- Bracket inside a robot's shoulder: it holds the back of a plastic hood and ties the cables that rise through the turning base.
- Datum: x forward and y sideways from the base axis, z up from the floor.
- Fixed to two M6 threads at (−104, 14) and (−72, 14) on pads at z 331, and one M6 at x 82, z 517 on a post ending at y 28.
- The hood needs M5 threads under its skin at (±21, 42, 559) and (−135, 42, 460). Its skin leans 1.5°.
- Motors: one fills x ±65 from y 35, between z 347 and 550; the other is an octagon, 130 across flats, about x 150, z 450.
- A 26 mm cable trunk on the axis twists ±170° below its tie. Two thinner leads branch off, and one passes through to the far side.
- Yearly need: 1,500.

The plate has to slip between the post at y 28 and the motor at y 35. A 2 mm steel sheet at y 28 to 30 leaves 5 mm to the motor. Laser cutting and bending give the bracket, its tabs and all the cable slots from one blank.

A foot is bent one way onto the two pads. Two tabs are bent the other way into the hood, 1.5° past square so that they lie flat under its skin. A 2 mm sheet is too thin for M5 threads, so nuts are clinched into the tabs: two on top, one at the back.

The trunk's tie slots sit high, at z 465, which leaves the whole length below free to twist. Two smaller pairs hold the branches. A 56 × 85 mm window lets the lead through. Beside the second motor the front edge stops at x 83, 2 mm short. The plate is powder-coated.

The model, in CadQuery:

```python
"""Hood plate, drawn lying flat: x is the robot's x, y is its height z, and z runs from the robot's y 30 toward the post at y 28."""

import math

import cadquery as cq

BRACKET_T = 2
CLEARANCE = {3: 3.4, 4: 4.5, 5: 5.5, 6: 6.6, 8: 9, 10: 11, 12: 13.5, 16: 18}  # ISO 273
CLINCH_NUT = {4: (5.4, 7.9), 5: (6.4, 8.7)}


def flange(a, b, angle, length, hole_d, holes, t=BRACKET_T, radius=4):
    """A wall bent off the line a to b, lying to its left. The inner radius is one thickness."""
    width = math.dist(a, b)
    pivot = 2 * t if angle > 0 else -t
    bend = (
        cq.Workplane("XZ")
        .rect(width, t, centered=False)
        .revolve(abs(angle), (0, pivot), (math.copysign(1, angle), pivot))
    )
    tab = (
        cq.Workplane("XY")
        .box(width, length, t, centered=False)
        .edges("|Z and >Y").fillet(radius)
        .faces(">Z").workplane(origin=(0, 0, 0))
        .pushPoints(holes).hole(hole_d)
        .rotate((0, 0, pivot), (1, 0, pivot), angle)
    )
    heading = math.degrees(math.atan2(b[1] - a[1], b[0] - a[0]))
    return bend.union(tab).rotate((0, 0, 0), (0, 0, 1), heading).translate((a[0], a[1], 0))


def tie_slots(centre, span, angle=0):
    """Two slots that a cable tie goes through."""
    return (
        cq.Workplane("XY")
        .rarray(span, 1, 2, 1).rect(3, 8).extrude(BRACKET_T)
        .edges("|Z").fillet(1)
        .rotate((0, 0, 0), (0, 0, 1), angle)
        .translate((centre[0], centre[1], 0))
    )


RIM_Y = 30
HOOD_POST_AT = (82, 517)
HOOD_PLATE_SCREWS = [(-104, 14), (-72, 14)]
BRACKET_PAD_Z = 331
HOOD_WALL, HOOD_DRAFT = 3, 1.5
HOOD_TOP = 562
HOOD_BACK = -138
PLATE_TOP, PLATE_BACK = HOOD_TOP - HOOD_WALL - 2 * BRACKET_T - 0.05, HOOD_BACK + HOOD_WALL + 2 * BRACKET_T + 0.05
PLATE_FOOT, HOOD_NUT_REACH = BRACKET_PAD_Z + 2 * BRACKET_T, 9.8
HOOD_TIE_Z, J1_LEAD_TIE, J2_LEAD_TIE = 465, (-48, 505), (66, 440)  # the trunk is tied high, and has all the length below to twist in

OUTLINE = [
    (-116, PLATE_FOOT), (-62, PLATE_FOOT), (-62, 350), (83, 350), (83, 502), (90, 509), (90, 536),
    (48, PLATE_TOP - 1), (32, PLATE_TOP - 1),
    (32, PLATE_TOP - 4), (30, PLATE_TOP - 4), (30, PLATE_TOP), (-30, PLATE_TOP), (-30, PLATE_TOP - 4), (-32, PLATE_TOP - 4),
    (-32, PLATE_TOP - 1), (-54, PLATE_TOP - 1), (PLATE_BACK, 503), (PLATE_BACK, 350), (-116, 342),
]
ROUNDED = [(-62, 350), (83, 350), (83, 502), (90, 509), (90, 536), (48, PLATE_TOP - 1), (-54, PLATE_TOP - 1)]

plate = (
    cq.Workplane("XY")
    .polyline(OUTLINE).close().extrude(BRACKET_T)
    .edges("|Z")
    .filter(lambda e: any(math.dist((e.Center().x, e.Center().y), p) < 0.01 for p in ROUNDED))
    .fillet(3)
    .faces(">Z").workplane(origin=(0, 0, 0))
    .pushPoints([HOOD_POST_AT]).hole(CLEARANCE[6])
)

window = (
    cq.Workplane("XY")
    .box(56, 85, BRACKET_T, centered=False)
    .edges("|Z").fillet(8)
    .translate((-122, 375, 0))
)
plate = (
    plate.cut(window)
    .cut(tie_slots((0, HOOD_TIE_Z), 24))
    .cut(tie_slots(J1_LEAD_TIE, 14, 90))
    .cut(tie_slots(J2_LEAD_TIE, 14))
)

top_flange = flange(
    (-30, PLATE_TOP), (30, PLATE_TOP), -90 - HOOD_DRAFT, 18,
    CLINCH_NUT[5][0], [(9, HOOD_NUT_REACH), (51, HOOD_NUT_REACH)],
)
back_flange = flange(
    (PLATE_BACK, 440), (PLATE_BACK, 480), -90 - HOOD_DRAFT, 18,
    CLINCH_NUT[5][0], [(20, HOOD_NUT_REACH)],
)
foot_flange = flange(
    (-62, PLATE_FOOT), (-116, PLATE_FOOT), 90, 22,
    CLEARANCE[6], [(-62 - x, RIM_Y - 2 * BRACKET_T - y) for x, y in HOOD_PLATE_SCREWS],
)

result = plate.union(top_flange).union(back_flange).union(foot_flange)
```
